Needed: 1,500 nuts a year that clamp a pair of ball bearings on the shaft of a small robot joint.

Heights are from the upper bearing's inner ring:
- Shaft thread M15 x 0.5, from 0 to 2.4 mm.
- The nut presses on the inner ring, 17 mm bore and 21.2 mm outside. The shield beside it stands still, begins at 21.6 mm and must not be touched.
- A sensor chip hangs at 3.4 mm, above the shaft's end.
- Tightening torque 4 N m, applied from above; there is no room for a spanner at the side.
- It must come off again with hand tools.

With access only from above, the nut gets four 2 mm holes for a face-pin socket, 1.2 mm deep on an 18.8 mm circle. Each pin pushes with 4/(4 x 0.0094) = 106 N.

Those holes reach out to 20.8 mm, so the body has to be wider than the inner ring. I make it 22.6 mm. A collar 20.4 mm across and 0.4 mm high then does the pressing and lifts the body off the shield.

The height is 2.4 mm, flush with the shaft's end and 1 mm under the chip.

Free-cutting brass takes the fine thread cleanly and doesn't gall on the shaft. Bearing face and thread are turned in one chucking, so the nut presses squarely; the pin holes are milled afterwards.

The model, in build123d:

```python
"""Ring nut. z = 0 bears on the upper inner ring."""

from build123d import *

EDGE = 0.3  # broken edges and small lead-ins
NUT_THREAD = (15, 0.5)
LAND_D = 20.4  # the collar, which bears on the upper inner ring
NUT_D, NUT_H, NUT_COLLAR = 22.6, 2.4, 0.4
NUT_PIN_D, NUT_PIN_PCD, NUT_PIN_DEPTH, NUT_PINS = 2, 18.8, 1.2, 4  # for a face-pin socket
UP = (Align.CENTER, Align.CENTER, Align.MIN)


def rims(part, *places):
    """The circular edges at each (diameter, height)."""
    return [e for e in part.edges().filter_by(GeomType.CIRCLE)
            if any(abs(2 * e.radius - d) < 1e-3 and abs(e.arc_center.Z - z) < 1e-3 for d, z in places)]


with BuildPart() as nut:
    Cylinder(LAND_D / 2, NUT_H, align=UP)
    with Locations((0, 0, NUT_COLLAR)):
        Cylinder(NUT_D / 2, NUT_H - NUT_COLLAR, align=UP)
    Hole(NUT_THREAD[0] / 2)
    chamfer(rims(nut, (NUT_D, NUT_H), (NUT_D, NUT_COLLAR), (NUT_THREAD[0], 0)), EDGE)
    with Locations((0, 0, NUT_H)):
        with PolarLocations(NUT_PIN_PCD / 2, NUT_PINS):
            Hole(NUT_PIN_D / 2, NUT_PIN_DEPTH)

result = nut.part
```
